Three servos in each robot use the same motor shaft, so 300 are made a year. With the motor's mounting face as zero and the output end up, ball bearings of 12 x 24 x 6 mm sit from -3 to -9 and from -44 to -50 mm. A magnet rotor with a 14.56 mm bore, 24 mm long, is bonded on from -14.5 downward. The output end carries a pulley or a reducer's hub from 0 to 9 mm, with a 10 mm D-shaped bore whose flat is 0.5 mm deep; one of the three hubs is also held by an M4 x 12 end screw with 3 mm of grip. Brake and encoder have the same D-shaped bore, from -52 to -71 mm. Torque peaks at 3 N·m.

Everything on this shaft comes on from one end or the other, so it steps down both ways from a collar. It is turned from 42CrMo4 with stock on the bearing seats, then ground between centres, which keeps both seats on one axis. Plain ends would give the grinder nothing to hold it by, so the brake end has a 60° centre hole, 4.25 mm across at the mouth, and the M4 hole in the output end a 60° countersink, 6 mm across, which still leaves the end screw about 7 mm of thread.

The collar, 17.5 mm across, stops the rotor, which is bonded on a 14.5 mm land. The ends of the 14.5 mm steps are the bearings' shoulders. The seats are 12.01 mm, a light press fit, and both ends are 9.98 mm so that hubs slide on.

Flats 0.5 mm deep drive the hubs. An M4 thread, 10 mm deep, takes the 9 mm that the end screw reaches in; all three shafts have it, so there is one part to stock. Counted as a 9.5 mm round with that hole, the output end sees about 18 N/mm² of shear at 3 N·m. The countersink's mouth would see 21 if all the torque reached it.

The part in build123d (millimetres):

```python
"""Large shaft."""

import math
from collections import namedtuple
from functools import cache
from build123d import *

def Sizes(**sizes):
    """A named group of sizes."""
    return namedtuple("Sizes", list(sizes))(**sizes)


LARGE = Sizes(name="Large", can=60, flange=79, square=60, flange_t=6, pcd=70, screw=4, slot=3, spigot=40, stator=54, stack=24, ends=4.5, gap=36, bearing=(12, 24, 6), lip=3,
              tail=10, brake=50, brake_l=15, encoder_l=14, tie_pcd=42, tie=3, tie_l=25, cable=5.5, plug=(16, 8, 5, 7), side_plug=7, rear_plug=15, torque=1.0, joints=("J1", "J2", "J3"))
SMALL = Sizes(name="Small", can=41, flange=53, flange_t=4, pcd=47, screw=2.5, slot=0.8, spigot=30, stator=37, stack=12, ends=3.5, gap=26, bearing=(15, 24, 5), lip=2.5,
              tail=14, brake=34, brake_l=10, encoder_l=12, tie_pcd=29, tie=2, tie_l=20, cable=4.5, plug=(14, 6, 4, 3), side_plug=3.5, rear_plug=11, torque=0.16, joints=("J4", "J5", "J6"))
NOSE = dict(J1=10, J2=10, J3=10, J4=14, J5=8, J6=8)  # shaft ends
NOSE_L = 9
END_SCREWS = dict(J2=(4, 12, 3), J6=(2.5, 8, 1.2))  # thread, length and grip of the screw that holds a wave generator on its shaft
FLAT = 0.5  # depth of the driving flats
HOLLOW = 11  # bore of the J4 shaft
CENTRES = Sizes(tail=4.25, pilot=2, pilot_l=4, nose=6)  # 60 degree centres for grinding: mouths at both ends, and the pilot hole at the brake end
UP = (Align.CENTER, Align.CENTER, Align.MIN)
DOWN = (Align.CENTER, Align.CENTER, Align.MAX)


def tan(degrees):
    return math.tan(math.radians(degrees))


def outline(points):
    """A flat outline through (x, y) or (x, y, corner radius)."""
    with BuildSketch() as shape:
        area = sum(a[0] * b[1] - b[0] * a[1] for a, b in zip(points, points[1:] + points[:1]))
        Polygon(*[p[:2] for p in (points if area > 0 else points[::-1])], align=None)
        for x, y, *radius in points:
            if radius:
                fillet(shape.vertices().sort_by_distance((x, y, 0))[0], radius[0])
    return shape.sketch


Cut = namedtuple("Cut", "kind places d depth")
PITCH = {2: 0.4, 2.5: 0.45, 3: 0.5, 4: 0.7, 5: 0.8, 6: 1, 8: 1.25, 10: 1.5, 12: 1.75}
LEAD_IN = 0.5
REAM_ROOM = 0.7


def tap_drill(d):
    return round(d - PITCH[d], 2) if d < 4 else round(d - PITCH[d] + 0.01, 1)


def drill(cuts):
    """Takes the holes out of the part that is being built."""
    for kind, places, d, depth in cuts:
        with Locations(*places):
            Cylinder(d / 2, depth, align=DOWN, mode=Mode.SUBTRACT)
            if kind == "blind tap":
                Cylinder(tap_drill(d) / 2, depth + 2 * PITCH[d], align=DOWN, mode=Mode.SUBTRACT)
            if kind == "blind ream":  # the drill goes ahead of the reamer
                Cylinder(d / 2 - 0.1, depth + REAM_ROOM, align=DOWN, mode=Mode.SUBTRACT)
                with Locations((0, 0, -depth - REAM_ROOM)):
                    Cone(0, d / 2 - 0.1, (d / 2 - 0.1) * tan(20), align=DOWN, mode=Mode.SUBTRACT)
            if kind == "fit":
                Cone(d / 2 - LEAD_IN, d / 2 + LEAD_IN, 2 * LEAD_IN, align=DOWN, mode=Mode.SUBTRACT)


def chamfered(profile):
    """(radius, z) points of a turned profile given as (diameter, z) or (diameter, z, chamfer)."""
    points, out = [Vector(p[0] / 2, p[1]) for p in profile], []
    for k, p in enumerate(points):
        ends = [p + (q - p).normalized() * profile[k][2] for q in (points[k - 1], points[(k + 1) % len(points)])] if profile[k][2:] else [p]
        out += [(round(e.X, 4), round(e.Y, 4)) for e in ends]
    return [p for k, p in enumerate(out) if p != out[k - 1]]


def turned(profile, cuts=()):
    with BuildPart() as part:
        revolve(Plane.XZ * outline(chamfered(profile)), Axis.Z)
        drill(cuts)
    return part.part


def stations(servo):
    """Heights along a servo, from the mounting face down."""
    width = servo.bearing[2]
    front = -servo.lip - width
    stack = front - 1 - servo.ends
    shield = stack - servo.stack - servo.ends - 1
    back = shield - width - 2
    return Sizes(front=front, stack=stack, shield=shield, back=back, brake=back - servo.brake_l, end=back - servo.brake_l - servo.encoder_l)


def servo_of(joint):
    return LARGE if joint in LARGE.joints else SMALL


def shaft_profile(joint):
    servo = servo_of(joint)
    z, (bore, _, width) = stations(servo), servo.bearing
    hole, nose, seat, land, tail, end = HOLLOW * (joint == "J4"), NOSE[joint] - 0.02, bore + 0.01, bore + 2.5, servo.tail - 0.02, z.brake - 4
    return [(hole, NOSE_L), (nose, NOSE_L, 0.4), (nose, -1), (seat, -1, 0.3), (seat, z.front), (land, z.front), (land, z.front - 2), (land + 3, z.front - 2), (land + 3, z.stack), (land, z.stack),
            (land, z.shield, 0.3), (seat, z.shield), (seat, z.shield - width - 1, 0.3), (tail, z.shield - width - 1), (tail, end, 0.4), (hole, end)]


def shaft_flats(joint):
    """Diameter, from and to of the flats that drive the pulley or wave generator, and the brake and encoder."""
    servo = servo_of(joint)
    return [(NOSE[joint], 0, NOSE_L), (servo.tail, stations(servo).brake - 4, stations(servo).back)]


def shaft_cuts(joint):
    """The solid shafts are tapped for a wave generator's end screw."""
    if joint == "J4":
        return []
    d, length, grip = END_SCREWS["J2" if servo_of(joint) is LARGE else "J6"]
    return [Cut("blind tap", [Pos(0, 0, NOSE_L)], d, math.ceil(length - grip + 1))]


def servo_shaft(joint):
    with BuildPart() as shaft:
        add(turned(shaft_profile(joint), shaft_cuts(joint)))
        for d, low, high in shaft_flats(joint):
            with Locations((d / 2 - FLAT + 1, 0, low)):
                Box(2, d, high - low, align=UP, mode=Mode.SUBTRACT)
    return shaft.part


@cache
def make_large_shaft():
    """It is ground between a centre hole in the brake end and a countersink in the end screw's hole."""
    c = CENTRES
    with BuildPart() as shaft:
        add(servo_shaft("J1"))
        with Locations((0, 0, NOSE_L)):
            Cone(0, c.nose / 2, c.nose / 2 / tan(30), align=DOWN, mode=Mode.SUBTRACT)
        with Locations((0, 0, stations(LARGE).brake - 4)):
            Cone(c.tail / 2, 0, c.tail / 2 / tan(30), align=UP, mode=Mode.SUBTRACT)
            Cylinder(c.pilot / 2, c.pilot_l, align=UP, mode=Mode.SUBTRACT)
    return shaft.part


result = make_large_shaft()
```
